- Lets the owner join a spiral hose to a pool cleaner's inlet by hand, and take it off again.
- Datum: the back of a bead on the inlet spigot. The bead is 36.2 mm across and 1.8 mm long; the spigot behind it is 31 mm across.
- The nut is put on from behind, round a 27.5° bend, and must stay captive on the spigot.
- The hose is 37 mm outside. A round right-hand furrow runs along it, 5.8 mm in pitch and 1.3 mm deep.
- When home, the hose's end lies 3.5 mm in front of the datum.
- An O-ring, 32 x 2 mm, lies between the bead and the hose's end. Inside the hose the spigot is 32.1 mm across, with a barb 33 mm across that begins 9 mm in front of the datum.
- Water at 1 bar pushes the hose off with about 80 N.
- Wet hands, sun, chlorinated water. The maker has no unscrewing moulds.

The hose brings its own thread, so the nut only has to follow it. One round rib, 1.4 turns at 5.8 mm pitch, screws along the furrow and draws the hose toward the bead.

With no unscrewing mould, the nut has to be pushed off its core over that rib. So the rib is round and only 0.9 mm proud. The wall stretches about 5 % as it comes off, which warm acetal allows. The rib still bears on some 140 mm² of hose, about 0.6 MPa at 80 N.

At the back a lip with a 31.8 mm hole catches behind the bead. It is only 2 mm thick, so the nut can tilt as it passes the bend. The 36.8 mm bore clears the bead and lightly grips the hose. The rib doesn't clear the bead: its crest is 35 mm across, 1.2 mm less. So the maker warms the nut in hot water and works it over the bead once. That stretches it by 1.2 / 35, about 3.4 %, which is less than it bears as it leaves its core.

The nut is 17 mm long and 45 mm across. Sixteen flutes, 1.3 mm deep, give wet fingers a grip and leave 2.7 mm of wall.

CAD program (build123d, mm):

```python
"""Hose nut. Its thread draws the hose against the O-ring and presses it on the spigot's barb.

z = 0 is the nut's back face, 2 mm behind the brief's datum when the nut is home; z runs toward the hose.
"""

import math
from build123d import *

DRAFT = 0.6
SPIGOT_R = 15.5
NUT_FROM = 45
NUT_H = 17
NUT_LIP = 2
HOSE_FROM = 50.5
HOSE_R = 18.5
RIB_PITCH, FURROW_R, NUT_THREAD_H = 5.8, 1.35, 0.9  # the furrow between its ribs is a right-hand helix, which the nut screws onto
CUT = Mode.SUBTRACT


def rounded(corners, closed):
    """Lines and tangent arcs through (point, radius) corners."""
    edges, at = [], None if closed else corners[0][0]
    first = None
    for k in range(len(corners)) if closed else range(1, len(corners) - 1):
        point, radius = corners[k]
        back, on = (corners[k - 1][0] - point).normalized(), (corners[(k + 1) % len(corners)][0] - point).normalized()
        half = math.radians(back.get_angle(on)) / 2
        reach = radius / math.tan(half)
        start, end = point + back * reach, point + on * reach
        if at is None:
            first = start
        else:
            edges.append(Edge.make_line(at, start))
        if radius:
            edges.append(Edge.make_three_point_arc(start, point + (back + on).normalized() * (radius / math.sin(half) - radius), end))
        at = end
    return Wire([*edges, Edge.make_line(at, first if closed else corners[-1][0])])


def outline(plane, points):
    """A sketch through (u, v) corners, facing as its plane does; a third number rounds that corner."""
    if sum(a[0] * b[1] - b[0] * a[1] for a, b in zip(points, [*points[1:], points[0]])) < 0:
        points = points[::-1]
    return Face(rounded([(plane.from_local_coords((p[0], p[1], 0)), p[2] if len(p) > 2 else 0) for p in points], True))


def inset(points, by):
    """Anticlockwise corners, each side moved inward by one size or by its own."""
    by, out = by if isinstance(by, list) else [by] * len(points), []
    for k, p in enumerate(points):
        before, after = points[k - 1], points[(k + 1) % len(points)]
        u, v = Vector(p[0] - before[0], p[1] - before[1]).normalized(), Vector(after[0] - p[0], after[1] - p[1]).normalized()
        turn = u.cross(v).Z
        shift = (v * by[k - 1] - u * by[k]) / turn
        radius = [max(p[2] - math.copysign(1, turn) * min(by[k - 1], by[k]), 0.3)] if len(p) > 2 else []
        out.append((p[0] + shift.X, p[1] + shift.Y, *radius))
    return out


def skin(faces, ruled=True):
    return Solid.make_loft([f.outer_wire() for f in faces], ruled)


def drafted(points, z0, z1, draft=DRAFT, plane=Plane.XY):
    """An extrusion of anticlockwise corners from z0 to z1 that narrows on its way."""
    return skin([outline(plane.offset(z0), points), outline(plane.offset(z1), inset(points, abs(z1 - z0) * math.tan(math.radians(draft))))])


def rectangle(u0, u1, v0, v1, radius=0):
    return [(u, v, radius) if radius else (u, v) for u, v in ((u0, v0), (u1, v0), (u1, v1), (u0, v1))]


def one(part):
    (solid,) = part.part.solids()
    return solid


def coil(radius, cord, turns):
    """A round cord, wound at the hose's pitch from +x on."""
    return Solid.sweep(Face(Wire.make_circle(cord, Plane.XZ.shift_origin((radius, 0, 0)))), Edge.make_helix(RIB_PITCH, turns * RIB_PITCH, radius), is_frenet=True)


grip, lip, cord = HOSE_R - 0.1, SPIGOT_R + 0.4, FURROW_R - 0.15
thread = Pos(0, 0, HOSE_FROM - NUT_FROM + RIB_PITCH / 4) * Rot(0, 0, 90) * coil(grip + cord - NUT_THREAD_H, cord, 1.4)  # round and shallow, to strip off its core
flute = drafted(rectangle(21, 24, -2, 2), -1, NUT_H + 1)
with BuildPart() as nut:
    revolve(outline(Plane.XZ, [(lip, 0), (22.3, 0, 1), (22.5, NUT_H, 0.5), (grip + 0.7, NUT_H), (grip + 0.08, NUT_H - 0.6), (grip - 0.08, NUT_LIP + 0.15), (lip + 0.05, NUT_LIP)]), Axis.Z)
    add(thread)
    with PolarLocations(0, 16, 180 / 16):
        add(flute, mode=CUT)

result = one(nut)
```
